Design the rigid lower half of a monitor arm. It swings on a vertical pin at the desk and carries a second vertical pin for the upper half, 166 mm to the rear and 203 mm higher, measured between the arm's two end faces.

Each pin runs in a plastic bush pressed into the arm: sleeve 25.05 mm across and 37.5 mm long, flange 31 mm. At each end one M5 set screw works 17 mm from the end face, for drag. A second one locks the pin, 40.5 mm from the lower face and 27 mm from the upper.

Two 6.5 mm cables run along the underside behind a snap-on cover. The cover is 108 mm long and 28.7 mm wide, with barbs 30.6 mm across that sit 7.7 to 8.1 mm inside the underside.

A 9 kg screen bends the arm with 54 N m at the lower pin and can twist it with 35 N m. Offices, 50,000 a year.

Two upright housings joined by a sloping beam, with a cable channel below, make a shape for die casting. I cast it in A380 on its side, with slides for the channel and both seats, and powder-coat it.

The housings are 35 mm across. Round the 25 mm bores that leaves 5 mm of wall, enough thread for the M5 set screws. Each seat is bored 38 mm deep, so the 37.5 mm sleeve goes fully home.

The beam is as wide as the housings and rises at 37° on top and 39° below. Its underside opens in a channel 30 mm wide. An open channel is weak in twist, so crossed ribs, 2.2 to 2.8 mm thick at their edges, tie its walls together. They start 11 mm inside the underside and leave the cables free.

For the cover's barbs I mill a groove 30.8 mm across and 3 mm high, starting 7.2 mm in. It is 125 mm long, but its 10 mm corner radii leave it wide enough for the barbs over only 107.8 mm. The 108 mm cover must therefore be centred on it, and its barbs just touch at the corners.

The part in CadQuery (millimetres):

```python
"""Lower arm."""

from math import atan2, cos, degrees, radians, tan
import cadquery as cq

DRAFT = 1.5
BORE_DRAFT = 1.3
STOCK = 0.25
HUB_R = 17.5
SEAT_D = 25
BUSH_SEAT = 38
FLANGE = 1
POST_GROOVE = 41.5
REACH, RISE, CROWN_R, CREST_SLOPE, KEEL_SLOPE, ARM_WALL = 166, 203, 120, 37, 39, 3.5
CREST = cq.Plane(cq.Location((HUB_R, 0, 47), (0, CREST_SLOPE, 0)))
KEEL = cq.Plane(cq.Location((-HUB_R, 0, 27.5), (0, 180 + KEEL_SLOPE, 0)))
ARM_ENDS = [((0, 0, 0), 1), ((-REACH, 0, RISE), -1)]  # centre, and the way along z into the casting
PIN_GROOVE = 28
DRAG_Z = 17
CHANNEL_W = 30
RIB_IN = 11
COVER_L = 108
COVER_X, SNAP_IN, SNAP_H, SNAP_W, SNAP_R = 88, 7.2, 3, 30.8, 10  # grooves for the cover's barbs
SNAP_L = COVER_L + 17
CROSS_X, CROSS_PITCH = -84, 34
CROSSES, RIBBED = [[CROSS_X + k * CROSS_PITCH for k in steps] for steps in ((-1, 0, 1), (-1.5, 1.5))]


def beyond(plane):
    """Everything outside the inner face of the wall under a plane."""
    return cq.Workplane(plane).workplane(offset=-ARM_WALL).rect(4 * REACH, 4 * REACH).extrude(2 * REACH)


def farthest(plane):
    """Selects the face that lies farthest along a plane's normal."""
    return cq.selectors.DirectionMinMaxSelector(plane.zDir)


def crown(plane):
    """A long cylinder that touches a plane along its x axis."""
    section = cq.Plane(plane.toWorldCoords((0, 0, -CROWN_R)), plane.zDir * -1, plane.xDir)
    return cq.Workplane(section).circle(CROWN_R).extrude(2 * REACH, both=True)


def seat_core(end, way, roof):
    """The cored hole that is bored to a seat: into the casting from an end face, as far as the wall under the roof plane."""
    r = SEAT_D / 2 - STOCK
    cone = cq.Solid.makeCone(r, r - 70 * tan(radians(BORE_DRAFT)), 70, cq.Vector(*end), cq.Vector(0, 0, way))
    return cq.Workplane(obj=cone).cut(beyond(roof)).faces(farthest(roof)).edges().fillet(0.8)


def rib_edge(x):
    slope = radians(KEEL_SLOPE)
    return 27.5 + RIB_IN / cos(slope) - (x + HUB_R) * tan(slope)


def arm_pockets():
    """Between crossed ribs, which carry the twist when the upper arm stands across the lower one."""
    angle = degrees(atan2(CHANNEL_W, CROSS_PITCH))
    cells = (
        cq.Sketch()
        .push([(CROSS_X, 0)])
        .rect(RIBBED[1] - RIBBED[0] - 4, CHANNEL_W - 2.4)
        .reset()
        .push([(x, 0) for x in CROSSES])
        .circle(4.3, mode="s")
        .rect(60, 2, angle=-angle, mode="s")
        .rect(60, 2, angle=angle, mode="s")
        .reset()
        .clean()
    )
    pockets = []
    for cell in cells.faces().vals():
        rim = cell.outerWire().offset2D(-2.3)[0].offset2D(2.3)[0]
        foot = rib_edge(rim.BoundingBox().xmax) - 2
        prism = cq.Solid.extrudeLinear(rim, [], cq.Vector(0, 0, 54), DRAFT).translate(cq.Vector(0, 0, foot))
        pockets.append(cq.Workplane(obj=prism).cut(beyond(CREST)).faces(farthest(CREST)).edges().fillet(0.8))
    return pockets


def arm_hollow():
    # cable channel
    hollow = (
        cq.Workplane(cq.Plane(KEEL.origin, cq.Vector(0, 1, 0), KEEL.xDir))
        .polyline([(-CHANNEL_W / 2, 1), (1.6 - CHANNEL_W / 2, -40), (CHANNEL_W / 2 - 1.6, -40), (CHANNEL_W / 2, 1)])
        .close()
        .extrude(2 * REACH, both=True)
    )
    length = (
        cq.Workplane("XZ")
        .polyline([(6 - REACH, 0), (-12.5, 0), (-17.5, RISE), (11 - REACH, RISE)])
        .close()
        .extrude(HUB_R, both=True)
    )
    ribs = (
        cq.Workplane("XZ")
        .polyline([(x, rib_edge(x)) for x in RIBBED] + [(RIBBED[1] + 4, RISE), (RIBBED[0] - 2, RISE)])
        .close()
        .extrude(HUB_R, both=True)
    )
    hollow = hollow.intersect(length).cut(ribs).cut(beyond(CREST))
    for x, r in ((0, HUB_R - 0.3), (-REACH, 11.5)):
        hub = (
            cq.Workplane("YZ", origin=(x, 0, 0))
            .polyline([(0, 0), (r, 0), (r + 4.5, RISE), (0, RISE)])
            .close()
            .revolve(360, (0, 0, 0), (0, 1, 0))
        )
        hollow = hollow.cut(hub)
    # all edges but those of the mouth, which lies 1 outside the keel
    hollow = hollow.edges().filter(lambda e: KEEL.toLocalCoords(e.Center()).z < 0.99).fillet(0.8)
    for pocket in arm_pockets():
        hollow = hollow.union(pocket)
    return hollow


def lower_arm_casting():
    arm = (
        cq.Workplane("XY")
        .center(-REACH / 2, 0)
        .slot2D(REACH + 2 * HUB_R, 2 * HUB_R)
        .extrude(RISE)
        .intersect(crown(CREST))
        .intersect(crown(KEEL))
    )
    arm = arm.faces(farthest(CREST)).edges().fillet(4)
    for end, way in ARM_ENDS:
        arm = arm.union(cq.Workplane("XY", origin=end).circle(HUB_R).extrude(way * 37))
    arm = arm.cut(arm_hollow())
    for (end, way), roof in zip(ARM_ENDS, (CREST, KEEL)):
        arm = arm.cut(seat_core(end, way, roof))
    return arm


arm = lower_arm_casting()
for (end, way), groove in zip(ARM_ENDS, (POST_GROOVE, PIN_GROOVE)):
    seat = cq.Workplane("XY", origin=end).circle(SEAT_D / 2).extrude(way * BUSH_SEAT)
    screws = (
        cq.Workplane("YZ", origin=end)
        .pushPoints([(0, way * DRAG_Z), (0, way * (groove - FLANGE))])
        .circle(2.5)
        .extrude(way * (HUB_R + 1))
    )
    arm = arm.cut(seat).cut(screws)

snap = (
    cq.Workplane(KEEL)
    .workplane(offset=-SNAP_IN)
    .center(COVER_X, 0)
    .placeSketch(cq.Sketch().rect(SNAP_L, SNAP_W).vertices().fillet(SNAP_R))
    .extrude(-SNAP_H)
)

result = arm.cut(snap)
```
